- A wheel in the third reduction of a servo; the step should be between 3.7 and 3.9 to 1.
- Driven by a pinion with 9 teeth of module 0.4, 20° pressure angle, profile shift +0.48, at a centre distance of 8.75 mm.
- It carries 1.7 N m at stall, in both directions, with shocks.
- It sits on the end of another pinion and must turn with it. That end has 11 teeth of module 0.5, shift +0.45, turned down to 6.2 mm over the tips and 1.6 mm long. The teeth are soft there.
- Axial room: 2.0 mm, between a gear below and a boss above.
- A shaft 7 mm in diameter passes 11.2 mm from the wheel's axis.
- Greased, closed housing. 4,000 a year.

With 34 teeth the step is 34 / 9 = 3.78. The standard centre distance would be 0.4 × 43 / 2 = 8.6 mm; a shift of −0.08 here, with the pinion's +0.48, opens the pair to 8.75 mm. The tip diameter is 14.3 mm, which clears the neighbouring shaft by 0.55 mm.

At stall the teeth take 1.7 / 0.0069 = 246 N on a face 1.6 mm wide. That is a lot for module 0.4, so the wheel is 16MnCr5, hobbed and case-hardened.

The hole copies the pinion's own teeth. Its outer diameter is 0.015 mm under the stub's, so the tips centre the wheel and grip it, while the flanks carry the torque. A smooth press fit would have to carry it by friction alone. The soft stub gives a little, which spares the hard hub.

A shallow cone on the underside leads the stub in. The upper face has a recess, 6.3 mm wide and 0.3 mm deep.

The model, in CadQuery:

```python
"""Third wheel."""

import math
import cadquery as cq

# module, teeth, shift, tip: the pinions are shifted clear of undercut, and their tips turned down to a land of 0.4 module
PRESSURE_ANGLE, BACKLASH = 20, 0.015
THIRD_WHEEL = (0.4, 34, -0.08, 14.3)
THIRD_PINION = (0.5, 11, 0.45, 6.86)
STUB_PRESS, STUB_LEAD_IN, HUB_SINK_ANGLE = 0.015, 0.2, 140
THIRD_STUB_D = 6.2
THIRD_WHEEL_T, THIRD_RECESS_D, THIRD_RECESS_H = 1.6, 6.3, 0.3


def polar(r, degrees):
    return r * math.cos(math.radians(degrees)), r * math.sin(math.radians(degrees))


def root_d(gear):
    module, teeth, shift, _ = gear
    return module * (teeth - 2.5 + 2 * shift)


def teeth_outline(gear, cut_to=None):
    """Involute teeth with round roots, the first on +X. cut_to: the diameter that their tips are turned down to."""
    module, teeth, shift, tip_d = gear
    alpha = math.radians(PRESSURE_ANGLE)
    base = module * teeth / 2 * math.cos(alpha)
    root, tip = root_d(gear) / 2, (cut_to or tip_d) / 2
    foot = root + 0.25 * module
    thickness = module * (math.pi / 2 + 2 * shift * math.tan(alpha)) - BACKLASH

    def flank(r, middle, side):
        roll = math.acos(min(base / r, 1))
        half = thickness / (module * teeth) + math.tan(alpha) - alpha - math.tan(roll) + roll
        return polar(r, middle + side * math.degrees(half))

    pitch = 360 / teeth
    outline = cq.Workplane("XY").moveTo(*flank(foot, 0, -1))
    for middle in (k * pitch for k in range(teeth)):
        outline = (
            outline
            .threePointArc(flank((foot + tip) / 2, middle, -1), flank(tip, middle, -1))
            .threePointArc(polar(tip, middle), flank(tip, middle, 1))
            .threePointArc(flank((foot + tip) / 2, middle, 1), flank(foot, middle, 1))
            .threePointArc(polar(root, middle + pitch / 2), flank(foot, middle + pitch, -1))
        )
    return outline.close()


def stub_hole(pinion, stub_d):
    """The toothed hole of a wheel, a press fit on its pinion's stub."""
    return teeth_outline(pinion, stub_d - STUB_PRESS)


def hub_sink(stub_d):
    """Radius and depth of the shallow cone that leads a stub into its hole."""
    r = (stub_d + STUB_LEAD_IN) / 2
    return r, r / math.tan(math.radians(HUB_SINK_ANGLE / 2))


sink_r, sink_depth = hub_sink(THIRD_STUB_D)

wheel = (
    teeth_outline(THIRD_WHEEL)
    .extrude(THIRD_WHEEL_T)
    .cut(stub_hole(THIRD_PINION, THIRD_STUB_D).extrude(THIRD_WHEEL_T))
    .cut(cq.Workplane("XY", origin=(0, 0, THIRD_WHEEL_T)).circle(THIRD_RECESS_D / 2).extrude(-THIRD_RECESS_H))
    .cut(cq.Workplane(obj=cq.Solid.makeCone(sink_r, 0, sink_depth)))
)

result = wheel
```
